Four finger linkages hang from one bar across the back of a patient's hand. I need that bar.

It is held at one end only, in a crank 10 mm thick, through a 6.04 mm square hole that leans outward by 13 degrees; a set screw bears on its outer face. Measured across the hand from the crank's mid-plane, the linkages sit at 38.5, 61.5, 84.5 and 107.5 mm. Each has a root 12 mm wide with a window of 6.2 x 6.3 mm, and must slide along for other hands and not turn. The first three roots are made for a rise of 13 degrees, the last for a fall of 13 degrees, as the knuckles go. The last must slide off the free end and have at least 25 mm for spreading.

A hand may press 90 N sideways on the free end without leaving a bend. Wiped daily; 600 a year.

A square section answers the no-turning requirement by itself, and 6 mm fits both the crank's hole and the windows. One bend of 26 degrees makes the rise and the fall.

The bend has to lie between the third and fourth roots, where about 11 mm of bar is free. At a 15 mm middle radius it takes 6.8 mm. Before it the bar runs straight for 99 mm, and after it for 43 mm, which leaves about 28 mm beyond the last root.

Strength settles the material. At the crank's face 90 N acts 136 mm out: 12.2 N m on 36 mm³, or 340 MPa. Annealed stainless bar would take a set there. Grade 420 is bent soft and then hardened, which lifts its yield well above that and still resists wiping.

Bright bar needs no machining on its faces. The free end has a 0.3 mm chamfer so that the last root slides on easily. The other three cannot pass the bend, so they go on from the crank end before the bar is fitted to the crank. That end has the same 0.3 mm chamfer: sharp, it would catch on their windows, which clear the bar by as little as 0.1 mm a side, and on the crank's hole, which clears it by 0.02 mm.

CAD program (CadQuery, mm):

```python
"""Cross bar. Rises and falls like the row of the knuckles; z runs up the ramp from the bar's end in the crank, which lies 4 mm along the hole behind the crank's mid-plane, and x points outward, to the face that the set screw bears on."""

import math

import cadquery as cq

BAR = 6
BAR_SLOPE = 13
BAR_RAMP = 99
CROWN_R = 15
BAR_TAIL = 43

bend = math.radians(2 * BAR_SLOPE)
crown = (CROWN_R * (math.cos(bend) - 1), BAR_RAMP + CROWN_R * math.sin(bend))

path = (
    cq.Workplane("XZ")
    .lineTo(0, BAR_RAMP)
    .tangentArcPoint(crown, relative=False)
    .polarLine(BAR_TAIL, 90 + 2 * BAR_SLOPE)
    .wire()
)

bar = (
    cq.Workplane("XY")
    .rect(BAR, BAR)
    .sweep(path)
    .faces("<Z or >Z")
    .edges()
    .chamfer(0.3)  # roots go on from both ends
)

result = bar
```
